Each arm of the drone has a position lamp inside a hollow plastic mast, and its light leaves through a window. Close that window so that the light gets out and the rain stays out.

The opening is 11.35 × 32.35 mm at the outer face, with 2 mm corners, and narrows inward by 3 degrees a side. The mast's wall there is 1.5 mm thick, and the flat face round the opening is 14 mm wide. The lamps sit on a board about 13 mm behind the face. There is no load but handling and the odd knock in a carrying case. Sunlight, -20 to 50 °C. Four per aircraft make 60,000 a year.

Clear polycarbonate passes the light and takes knocks better than acrylic would. It must be a UV-stabilised grade, because plain polycarbonate yellows in sunlight. At 60,000 a year it is injection moulded, gated at one end to keep the mark out of the beam's middle.

The lens is a stepped plate. A plug, 11.1 × 32.1 mm, enters the opening with about 0.12 mm of play on each side and the same 3 degree taper. It is 1.2 mm deep, less than the wall, so it doesn't stick out inside.

A flange, 13 × 34 mm and 1.1 mm thick, laps the wall by 0.8 mm all round. That is the bonding face. Rain reaches its outer edge, so the adhesive, a neutral-cure silicone, must run all round without a break. It still fits the 14 mm flat.

Three shallow domes stand 1 mm proud of the front, two 8 mm across and one 6 mm.

The model, in CadQuery:

```python
"""Lamp lens."""

import math
import cadquery as cq

LAMP_WIDE = 13
LAMP_HIGH = 34
LAMP_DOMES = (-4.5, 4.5)


def centred(wide, high, r):
    return cq.Sketch().rect(wide, high).vertices().fillet(r)


def dome(y, r):
    """A dome of foot radius r, its sloping side rounded into the flat top."""
    lean = math.atan2(1, 1.6)
    x, z = r - 1.6 - 3 * math.tan(lean / 2), 2.1 - 3

    def on_arc(angle):
        return (x + 3 * math.sin(angle), z + 3 * math.cos(angle))

    return (
        cq.Workplane("XZ", origin=(0, y, 0))
        .moveTo(0, 1.1)
        .lineTo(r, 1.1)
        .lineTo(*on_arc(lean))
        .threePointArc(on_arc(lean / 2), (x, 2.1))
        .lineTo(0, 2.1)
        .close()
        .revolve(360, (0, 0, 0), (0, 1, 0))
    )


lens = cq.Workplane("XY").placeSketch(centred(LAMP_WIDE, LAMP_HIGH, 2.8)).extrude(1.1, taper=5)
# The YX plane faces down, with its x along the lamp's height
lens = lens.union(
    cq.Workplane("YX").placeSketch(centred(LAMP_HIGH - 1.9, LAMP_WIDE - 1.9, 1.9)).extrude(1.2, taper=3)
)
for y, r in (*[(y, 4) for y in LAMP_DOMES], (12.5, 3)):
    lens = lens.union(dome(y, r))

result = lens
```
